Two NEMA 23 steppers drive the vertical screws of our pipetting robot, and each needs a mount on the upright. Work from the motor's axis and its front face. The motor has a 38.1 mm pilot, 1.6 high, and four 5 mm holes on a 47.14 mm square in a flange 5 mm thick.

The upright's flat face lies 30 mm from the axis. Its two M4 holes are 16 mm to each side, 4 mm in front of the motor's face; on one of the two motors they are slots, for belt tension. There a pulley hub begins 9 mm in front of the motor's face, and a bearing housing stands 29.6 mm to one side, or 28.6 mm with the screws at that end of their slots. The motor weighs 0.7 kg and gives up to 0.9 N m, which is 94 N of belt pull. The yearly need is 400.

The pulley leaves 9 mm in front of the motor, so the plate is 8 mm thick. That still leaves 2 mm of metal on each side of an M4 thread in its edge, where the upright's two screws go in, 8.5 mm deep.

A 38.2 mm bore centres the motor on its pilot. The four motor holes are threaded M4 through the plate, so the screws come from the motor's side and nothing stands up under the pulley.

The plate is 57 mm wide, just over the motor's flange, and clears the bearing housing by 0.1 mm at the end of the belt's adjustment. The belt's 94 N acts 30 mm from the upright, which with the motor's own 0.9 N m makes 3.7 N m, and the two screws, 32 mm apart, share that as about 116 N each.

It is milled from 6061-T6 plate and anodised. One piece serves both motors, since it works with the motor above or below it.

The model, in build123d:

```python
"""Motor plate."""

from build123d import *

UP = (0, 0, 1)
DOWN = (0, 0, -1)
FRONT = (0, -1, 0)
REAR = (0, 1, 0)
RIGHT = (1, 0, 0)
CUT = Mode.SUBTRACT


def grid(us, vs):
    return [(u, v) for u in us for v in vs]


def corners(du, dv, u=0, v=0):
    return grid((u - du, u + du), (v - dv, v + dv))


def at_y(y, points):
    return [(u, y, v) for u, v in points]


def at_z(z, points):
    return [(u, v, z) for u, v in points]


PITCH = {2.5: 0.45, 3: 0.5, 4: 0.7, 5: 0.8, 6: 1}
CORE = {2.5: 2.05, 3: 2.5, 4: 3.3, 5: 4.2, 6: 5}
LEAD_IN = 0.5
UPRIGHT_Y = 99
UPRIGHT_T = 12
UPRIGHT_BACK = UPRIGHT_Y + UPRIGHT_T
SCREW_Y = 141
NEMA23_BOLTS = corners(23.57, 23.57)
NEMA23_PILOT = 38.1
MOTOR_PLATE_T, MOTOR_PLATE_BOLTS = 8, (-16, 16)


def facing(points, out):
    """Places whose z axis points along out."""
    return [Plane(origin=p, x_dir=REAR if out[0] else RIGHT, z_dir=out).location for p in points]


def outline(points, radius=0):
    """A polygon with its corners rounded."""
    with BuildSketch() as sketch:
        Polygon(*points, align=None)
        if radius:
            fillet(sketch.vertices(), radius)
    return sketch.sketch


def pad(us, vs, radius=0):
    """A rectangle between two pairs of limits."""
    return outline([(min(us), min(vs)), (max(us), min(vs)), (max(us), max(vs)), (min(us), max(vs))], radius)


def along_z(sketch, z0, z1, mode=Mode.ADD):
    extrude(Plane.XY.offset(z0) * sketch, amount=z1 - z0, dir=UP, mode=mode)


def holes(points, out, d, depth):
    """Plain holes into the face that looks along out."""
    with Locations(*facing(points, out)):
        Cylinder(d / 2, depth, align=(Align.CENTER, Align.CENTER, Align.MAX), mode=CUT)


def cones(points, out, mouth, d):
    with Locations(*facing(points, out)):
        Cone(d / 2, mouth / 2, (mouth - d) / 2, align=(Align.CENTER, Align.CENTER, Align.MAX), mode=CUT)


def seats(points, out, d, depth):
    """Reamed or bored holes with a lead-in; a reamer's drill runs a little deeper."""
    holes(points, out, d, depth)
    if d < 8:
        holes(points, out, round(d - 0.2, 1), depth + 1)
    cones(points, out, d + 2 * LEAD_IN, d)


def tapped(points, out, m, depth):
    """Blind threads; the tap drill runs three pitches deeper."""
    holes(points, out, m, depth)
    holes(points, out, CORE[m], depth + 3 * PITCH[m])


reach = SCREW_Y - UPRIGHT_BACK
with BuildPart() as plate:
    along_z(pad((-28.5, 28.5), (-reach, 28.5), 2), 0, MOTOR_PLATE_T)
    seats([(0, 0, 0)], DOWN, NEMA23_PILOT + 0.1, MOTOR_PLATE_T)
    holes(at_z(0, NEMA23_BOLTS), DOWN, 4, MOTOR_PLATE_T)
    tapped(at_y(-reach, grid(MOTOR_PLATE_BOLTS, (MOTOR_PLATE_T / 2,))), FRONT, 4, 10)

result = plate.part
```
